The front of a drilling head's gearbox is closed by a removable cover that also carries five bearings. On the centre sits the spindle's taper roller bearing, 300 mm outside and 51 wide, with about 105 kN across it and, when the string is pulled back, up to 250 kN forward along it. Four pinion bearings, 170 mm outside and 28 wide, sit 429 mm out at 0, 60, 120 and 180 degrees, open toward the gears. The other ends of all five shafts run in the case's back plate. A seal carrier bolts on in front, on a 365 mm circle, and passes the spindle's forward pull to the cover. The gear reaction turns the cover with about 73 kNm. The case behind it is 1,260 mm wide and reaches from 389 below the centre to 590 above; the oil must be filled, seen and drained from the front. One per rig, eight a year.

Five bearing seats in line with those in the back plate ask for one stiff plate. It is bored by itself; then the dowel holes are reamed through cover and case, and the seats of both are ground in one set-up with the cover on. I take 60 mm S355: it holds nearly the full width of the spindle bearing and leaves metal in front of the pinion bearings, whose seats are 28 deep. A recess 3 deeper and 20 smaller keeps their inner rings free.

Two 25 mm dowels place the cover, and sixteen M20 bolts hold it. They lie on average 526 from the centre, so each has to hold 73 / (16 x 0.526) = 8.7 kN by friction. Pulling back also draws on each with 250 / 16 = 15.6 kN. With 150 kN of preload in a class 10.9 bolt and a friction of only 0.1, each holds (150 - 15.6) x 0.1 = 13 kN, which is enough.

Twelve M16 threads take the seal carrier. Three M24 ports serve as breather, sight glass and drain. Four M20 threads serve to push the cover off its dowels. These reach 58 into it, and the cover bolts, 90 long, push it only 90 - 60 = 30; M20 x 120 bolts push it right off, once it hangs from its sling. An M24 thread in the top edge takes a lifting eye. The case stands 590 - 557 = 33 higher just behind and keeps the eye, 90 across, from turning, so the eye goes in and out with the cover 20 off the case and still on its dowels. The threads that stay open are countersunk.

CAD program (build123d, mm):

```python
"""Case cover. The origin lies on the spindle's axis in the front face; y points up, and z back toward the gears."""

import math
from build123d import *

Y = Vector(0, 1, 0)
SIDES = (-1, 1)
AXIS_Z = 1690  # height of the spindle's axis above the floor
EDGE_BREAK = 0.3  # cut edges that a hand meets are dressed to this before painting
FRAME_Z = 805
LOWER_H = 250
UPPER_H = 180
RAIL_T = 25
RAIL_Z = FRAME_Z + LOWER_H + UPPER_H + RAIL_T
PAD = (400, 100, 14)
DECK_T = 25
DECK_Z = RAIL_Z + PAD[2]
DECK_TOP = DECK_Z + DECK_T
COVER_TOP = 557
HEAD_BOTTOM = DECK_TOP - AXIS_Z
COVER_T = 60
COVER_BOLTS = [(s * y, z) for s in SIDES for y, z in ((140, -366), (290, -326), (430, -226), (580, -100), (580, 140), (455, 335), (315, 522), (105, 525))]
DOWELS = [(-580, 20), (580, 20)]
DOWEL_D = 25
JACKING_HOLES = [(s * y, z) for s in SIDES for y, z in ((385, 428), (505, -163))]  # M20 x 120 bolts push the cover off here
THREAD_SINK = 1  # the cover's threads that stay open are countersunk
SIGHT_GLASS = (375, 320)
DRAIN_PLUG = (0, -345)
BREATHER = (0, 450)
MODULE = 6
WHEEL_TEETH = 117
PINION_TEETH = 26
CENTRES = MODULE * (WHEEL_TEETH + PINION_TEETH) / 2
MOTOR_ANGLES = (0, 60, 120, 180)
FRONT_BEARING, THRUST_BEARING, REAR_BEARING, PINION_BEARING = (220, 300, 51), (200, 280, 48), (160, 240, 38), (110, 170, 28)
BORE_FIT = 0.02
FRONT_BORE, THRUST_BORE, REAR_BORE, PINION_BORE = (bearing[1] + BORE_FIT for bearing in (FRONT_BEARING, THRUST_BEARING, REAR_BEARING, PINION_BEARING))
CARRIER_PCD = 365
CARRIER_BOLTS = 12


class Outline(BaseSketchObject):
    """A face through corners (x, y), or (x, y, radius) where they are rounded."""

    def __init__(self, *corners, mode=Mode.ADD):
        face = Face(Wire.make_polygon([corner[:2] for corner in corners]))
        for x, y, *radius in corners:
            if radius:
                face = face.fillet_2d(radius[0], [face.vertices().sort_by_distance((x, y, 0))[0]])
        super().__init__(face if face.normal_at().Z > 0 else -face, mode=mode)


def polar(radius, degrees):
    return radius * math.cos(math.radians(degrees)), radius * math.sin(math.radians(degrees))


def circle_of(diameter, count, first=0):
    return [polar(diameter / 2, first + 360 * k / count) for k in range(count)]


def both_halves(*corners):
    return [*corners, *((-x, *rest) for x, *rest in corners[::-1] if x)]


def sharp_edges(part, smallest_hole):
    """The sharp outside edges of a cut piece, with the mouths of holes from that diameter up."""
    normals = {}
    for face in part.faces():
        for edge in face.edges():
            if not edge.is_closed or round(edge.length / math.pi) >= smallest_hole:
                normals.setdefault(edge, []).append(face.normal_at(edge @ 0.5))
    return [edge for edge, ways in normals.items() if ways[0].cross(ways[-1]).dot(edge % 0.5) > 0.75]


def edges_broken(as_cut, smallest_hole=20):
    """Adds the edge break as a piece's last feature; as_cut gives the piece as it leaves the machines."""
    def dressed():
        with BuildPart() as piece:
            add(as_cut())
            chamfer(sharp_edges(piece.part, smallest_hole), EDGE_BREAK)
        return piece.part

    dressed.as_cut = as_cut
    return dressed


def outline_broken(as_cut):
    """For the gearbox's plates, whose holes are filled by bolts, dowels and bearings."""
    return edges_broken(as_cut, math.inf)


PINION_SEATS = [polar(CENTRES, angle) for angle in MOTOR_ANGLES]


@outline_broken
def make_case_cover():
    with BuildPart() as piece:
        with BuildSketch():
            Outline(*both_halves((255, HEAD_BOTTOM + 2, 30), (612, -132, 30), (612, 172, 30), (335, COVER_TOP, 30)))
        extrude(amount=COVER_T)
        with Locations((0, 0, COVER_T)):
            Hole(FRONT_BORE / 2)
            with Locations(*PINION_SEATS):
                Hole(PINION_BORE / 2, PINION_BEARING[2])
                Hole(PINION_BORE / 2 - 10, PINION_BEARING[2] + 3)  # clears the inner ring
            with Locations(*COVER_BOLTS):
                Hole(22 / 2)
            with Locations(*DOWELS):
                Hole(DOWEL_D / 2)
            with Locations(SIGHT_GLASS, DRAIN_PLUG, BREATHER):
                Hole(24 / 2)
        chamfer([e for e in piece.edges().filter_by(GeomType.CIRCLE).group_by(Axis.Z)[-1] if e.radius > 50], 1)
        with Locations(Plane.XY.rotated((0, 180, 0))):
            with Locations(*circle_of(CARRIER_PCD, CARRIER_BOLTS)):
                Hole(16 / 2, 33)
            with Locations(*JACKING_HOLES):
                CounterSinkHole(20 / 2, 20 / 2 + THREAD_SINK, counter_sink_angle=90)
        with Locations(Plane((0, COVER_TOP, COVER_T / 2), z_dir=Y)):  # the head's eye lifts the cover here
            CounterSinkHole(24 / 2, 24 / 2 + THREAD_SINK, 48, 90)
    return piece.part


result = make_case_cover()
```
